A small gearbox turns each side brush of a robot vacuum at 170 rpm, and this is its lower half; we need 200,000 a year. Heights are above the floor, plan positions from the brush's axis. The output gear's 7 mm shank passes down through the part, with a felt washer ending at 12.6 mm. A 2 mm steel pin stands 16.5 mm along, from 13.6 mm up, and the motor's axis is at 33 mm. Gears of up to 28.6 mm diameter turn between 16 and 23.6 mm. A lid closes the box at 24.2 mm. Three chassis posts end at 22.2 mm, at (-20.2, 0) and (20, ±20.2), for 2.9 mm screws. Underneath, the brush's 30 mm hub turns up to 12.1 mm in a hole of the chassis's floor, whose top is at 12 mm; round the hole a collar 33.6 mm across rises to 13.9 mm, with a round 6 mm notch at the pin. A jammed brush gives 0.12 N m. Hair and grit come from below, and the shank gets no separate bearing.

Because the shank runs directly in the case, I choose acetal, which slides well on plastic without oil. In a jam, the 0.12 N m acts at the gear's 14 mm pitch radius and pushes the shank with about 9 N. Over a bore 7.2 mm wide and 3.2 mm long that is 0.4 MPa.

The case is a tub with round ends of 16.8 mm radius and 1.5 mm walls, which leaves almost 1 mm round the gears. A nose 11 mm across reaches down to 12.7 mm, just above the felt, so hair meets the washer before the bore.

The pin is pressed 2.3 mm into a thickened spot of the floor, and the hole is blind, so dirt can't follow it. A 2 mm flange at the top has three ears that rest on the posts. The screws go through ears and lid together. Injection moulding forms it without slides.

The model, in FreeCAD:

```python
"""Brush case."""

import math

import FreeCAD as App
import Part
from FreeCAD import Vector


def polar(r, angle, centre=(0, 0), z=0):
    return Vector(centre[0] + r * math.cos(math.radians(angle)), centre[1] + r * math.sin(math.radians(angle)), z)


WALL = 2
THIN = 1.6
DRAFT, FINE = 1, 0.6  # degrees: walls; ribs, bosses and deep skirts
PLAY = 0.2
BOSS = 6
CLEAR = 3.2
PIN_D = 2
PIN_PRESS = 0.02
BRUSH_PIN_L = 12
FLOOR_Z = 10
FLOOR_TOP = FLOOR_Z + WALL
BRUSH_MODULE, BRUSH_PINION, BRUSH_TEETH = 0.5, 10, 56
BRUSH_STAGE = BRUSH_MODULE * (BRUSH_PINION + BRUSH_TEETH) / 2
BOX_R = 16.8
BOX_Z = (14, 24.2, 26)
BOX_EARS = ((-20.2, 0), (20, 20.2), (20, -20.2))
BRUSH_LEVELS, SHANK_D, NOSE_D, NOSE_Z = (16, 20.6, 23.6), 7, 11, 12.7
BRUSH_PIN_Z = BOX_Z[2] - BRUSH_PIN_L - 0.4


def disc(d, spot, z0, z1, taper=0):
    """A round from z0 to z1, d across at z0 and drafted so that it narrows toward z1."""
    height = abs(z1 - z0)
    base = Vector(spot[0], spot[1], z0)
    way = Vector(0, 0, 1 if z1 > z0 else -1)
    if taper:
        return Part.makeCone(d / 2, d / 2 - height * math.tan(math.radians(taper)), height, base, way)
    return Part.makeCylinder(d / 2, height, base, way)


def link(a, ra, b, rb, z):
    """Two circles and the tangents between them."""
    way = math.degrees(math.atan2(b[1] - a[1], b[0] - a[0]))
    spread = math.degrees(math.acos((ra - rb) / math.hypot(b[0] - a[0], b[1] - a[1])))
    a1, a2, a3 = (polar(ra, way + t, a, z) for t in (spread, 180, -spread))
    b1, b2, b3 = (polar(rb, way + t, b, z) for t in (-spread, 0, spread))
    return Part.Wire([
        Part.Arc(a1, a2, a3).toShape(),
        Part.LineSegment(a3, b1).toShape(),
        Part.Arc(b1, b2, b3).toShape(),
        Part.LineSegment(b3, a1).toShape(),
    ])


def prism(a, ra, b, rb, z0, z1, taper):
    """A link from z0 to z1, drafted so that it narrows toward z1."""
    inset = abs(z1 - z0) * math.tan(math.radians(taper))
    return Part.makeLoft([link(a, ra, b, rb, z0), link(a, ra - inset, b, rb - inset, z1)], True, True)


def mouth(spot, d, z, way, depth=0.3):
    """Lead-in chamfer on a hole that starts at z and runs that way."""
    return disc(d + 2 * depth, spot, z, z + way * (depth + 0.1), 45)


def box_prism(inset, z0, z1, taper):
    return prism((0, 0), BOX_R - inset, (2 * BRUSH_STAGE, 0), BOX_R - inset, z0, z1, taper)


def box_flange(z0, z1):
    ears = [
        prism((x, y), BOSS / 2 + 0.3, (x + 5 * (not y), y * 0.75), BOSS / 2 + 1, z0, z1, DRAFT)
        for x, y in BOX_EARS
    ]
    return box_prism(-0.2, z0, z1, DRAFT).multiFuse(ears).removeSplitter()


def make_brush_case():
    floor, rim, _ = BOX_Z
    nose, pin = (0, 0), (BRUSH_STAGE, 0)

    case = box_prism(0, rim - WALL, floor, FINE)
    case = case.fuse(box_flange(rim - WALL, rim)).removeSplitter()
    case = case.cut(box_prism(1.5, rim, floor + THIN, FINE))

    case = case.multiFuse([
        disc(NOSE_D, nose, floor, NOSE_Z, DRAFT),
        disc(5, pin, floor, FLOOR_TOP + 0.6),
        disc(NOSE_D, nose, floor + THIN, BRUSH_LEVELS[0] - 0.1),
        disc(4.2, pin, floor + THIN, BRUSH_LEVELS[0] - 0.1),
    ]).removeSplitter()

    # Long cored hole: a land of 3 at its size, and draft toward the nose
    middle = floor + 0.4
    case = case.cut(disc(SHANK_D + PLAY, nose, middle - 1.5, middle + 1.5))
    case = case.cut(disc(SHANK_D + PLAY, nose, middle - 1.5, NOSE_Z, -FINE))

    case = case.cut(disc(PIN_D - PIN_PRESS, pin, BRUSH_PIN_Z, rim))
    case = case.cut(mouth(pin, PIN_D, BRUSH_LEVELS[0] - 0.1, -1))
    for ear in BOX_EARS:
        case = case.cut(disc(CLEAR, ear, rim - WALL, rim))
    return case.removeSplitter()


result = make_brush_case()
Part.show(result)
```
